Between a tilting arm and a small crop camera sits a link that carries 1 kg, or 10 N in any direction, in humid greenhouse air. Measured down from the tilt axis, the arm has a pocket 28.4 mm wide and 6.2 mm deep, closed at 19 mm and open at 35 mm, with an M5 bolt across it at 28 mm; the camera is 50 mm deep, and its flat back has a 1/4-20 socket, 9 mm deep, at 63 mm, which takes a screw 12.7 mm long, and a cable plug beside it that begins 17.7 mm from the centre line. Production is 10 a year.

A flat tab does the whole job: its upper end fills the pocket, one hole takes the arm's bolt and the other takes the camera's screw. It is 28 mm wide and 6 mm thick, so 0.2 mm of play remains per side in width and 0.2 mm in depth, and the pocket stops the tab from turning. The width also leaves 3.7 mm to the cable plug.

With 6 mm of grip, the camera screw enters the socket by 6.7 mm, about one diameter, and can't reach its bottom. The tab ends 11 mm below that screw.

A 10 N push at the camera's middle has a lever of at most 40 mm to the pocket's mouth: 400 / 168 = 2.4 MPa. Sintered nylon carries that easily, doesn't rust, and needs no tool for ten pieces.

The model, in CadQuery:

```python
"""Camera tab."""

import cadquery as cq

CLEAR = {5: 5.5, 6: 6.6}  # clearance holes
TAB_X = (-34, -28)
CROP_CAMERA_Z = -63
TRIPOD_GRIP = 6
TAB_W = 28
TAB_TOP = -19
TAB_BOLT_Z = -28

low = CROP_CAMERA_Z - 11
tab = (
    cq.Workplane("YZ", origin=(TAB_X[0], 0, (low + TAB_TOP) / 2))
    .rect(TAB_W, TAB_TOP - low)
    .extrude(TRIPOD_GRIP)
    .edges("|X")
    .fillet(5)
    .copyWorkplane(cq.Workplane("YZ", origin=(TAB_X[1], 0, 0)))
    .pushPoints([(0, TAB_BOLT_Z)])
    .hole(CLEAR[5])
    .pushPoints([(0, CROP_CAMERA_Z)])
    .hole(CLEAR[6])
)

result = tab
```
